The thumb's push and the setting torque of a pipette both go through this rod. Distances are along its axis from the underside of a stop plug, which limits its rise. Above, the plug guides it in a Ø3.0 bore 9 mm long, with no chamfer below. A plastic button rests 27.0 up, with a 2.05 × 3.0 slot above that, and the button's two fingers spring in to a radius of 1.15 between 39.9 and 41.2. The button's cap closes the slot at 42.3. Below, the rod turns a screw through a hexagonal hole, 4.1 across flats, from 36.9 to 46.9, and slides in it by up to 15.7. A disc 3 mm thick with a Ø3.2 H7 bore, chamfered by 0.25 at the top, must sit firmly with its top 48.1 down. A Ø3.0 guide follows from 67 to 74, and the rod's end pushes in a Ø3.2 socket at 77.5. The push reaches 30 N, and hands are damp. Each year 20,000 are made.

The rod needs a hexagon in the middle and round ends, so I turn it from 4 mm hexagon bar in 303 stainless, which cuts well and resists damp hands. The hexagon is 48.1 mm long, and both its shoulders work: the upper one meets the stop plug, and the lower one backs the disc. The disc is pressed on a ground seat of Ø3.22, and its chamfer clears the small radius that the wheel leaves under the hexagon. The stop plug has no such chamfer, and a radius of more than 0.025 mm above the hexagon would hold the shoulder off the plug. So the wheel runs out into a groove at that shoulder, 0.5 mm wide and Ø2.7, which carries 5.2 MPa under the push.

The round parts are ground to Ø2.95 for the Ø3.0 guides. Under 30 N they carry 4.4 MPa. At the top two flats, 2 mm apart and 15 long, take the torque in the button's slot. The steps where they begin carry the push into the button, at about 23 MPa on 1.3 mm². A groove of Ø2.2 and 1.5 mm wide takes the button's fingers. The whole rod is 119.5 mm long, and it is passivated at the end.

CAD program (CadQuery, mm):

```python
"""Plunger rod. Its z runs up from its lower end, 77.5 below the stop plug's underside.

The heights named _Z count from 6 below that end, but CATCH_Z counts from where the button rests.
"""

import math

import cadquery as cq

TURNS = 20
LEAD = 25.4 / 50
STROKE = TURNS * LEAD
BUTTON_Z = 110.5
COLLET_L = 10
WHEEL_Z = 45.2
WHEEL_PITCH = 5.7
END_PLAY = 0.06
DECK_T = 3
CHAMBER_LOW, CHAMBER_TOP = WHEEL_Z - END_PLAY, WHEEL_Z + 3 * WHEEL_PITCH
COLLET_Z = CHAMBER_TOP + DECK_T
NUT_L = 7.5
NUT_TOP = CHAMBER_LOW - 0.3
NUT_Z = NUT_TOP - NUT_L
HEAD_L = 7
SCREW_Z = NUT_Z - 0.8
SCREW_L = COLLET_Z + COLLET_L + STROKE + HEAD_L - SCREW_Z
PLUG_L = 9
PLUG_SET = 1
PLUG_Z = SCREW_Z + SCREW_L - PLUG_L
ROD_D = 2.95
ROD_Z, ROD_AF, HEX_Z, SEAT_D = 6, 4, SCREW_Z - PLUG_SET - 0.2, 3.22  # the seat is r6 in the disc's H7 bore
TANG_AF, TANG_L = 2, 15  # two flats carry the button's torque
CATCH_D, CATCH_Z, CATCH_W = 2.2, 14.2, 1.5  # groove for the button's fingers
RELIEF_D, RELIEF_W = 2.7, 0.5  # groove above the hexagon, so that its shoulder meets the stop plug squarely
PULL_T = 3


def turned(*profile):
    """A solid of revolution about z from (radius, z) corners."""
    return cq.Workplane("XZ").polyline(profile).close().revolve(360, (0, 0), (0, 1))


r, low, top, end = ROD_D / 2, HEX_Z - ROD_Z, PLUG_Z - ROD_Z, BUTTON_Z - ROD_Z
catch = end + CATCH_Z
rod = turned((0, 0), (r - 0.3, 0), (r, 0.3), (r, low - PULL_T - 0.5), (SEAT_D / 2, low - PULL_T), (SEAT_D / 2, low),
             (RELIEF_D / 2, low), (RELIEF_D / 2, top + RELIEF_W), (r, top + RELIEF_W), (r, catch - CATCH_W),
             (CATCH_D / 2, catch - CATCH_W), (CATCH_D / 2, catch), (r, catch), (r, end + TANG_L - 0.4), (r - 0.4, end + TANG_L), (0, end + TANG_L))
rod = rod.union(
    cq.Workplane("XY", origin=(0, 0, low))
    .polygon(6, ROD_AF / math.cos(math.pi / 6))
    .extrude(top - low)
)
rod = rod.cut(
    cq.Workplane("XY", origin=(0, 0, end))
    .pushPoints([(TANG_AF / 2 + 0.5, 0), (-TANG_AF / 2 - 0.5, 0)])
    .rect(1, ROD_D)
    .extrude(TANG_L)
)

result = rod
```
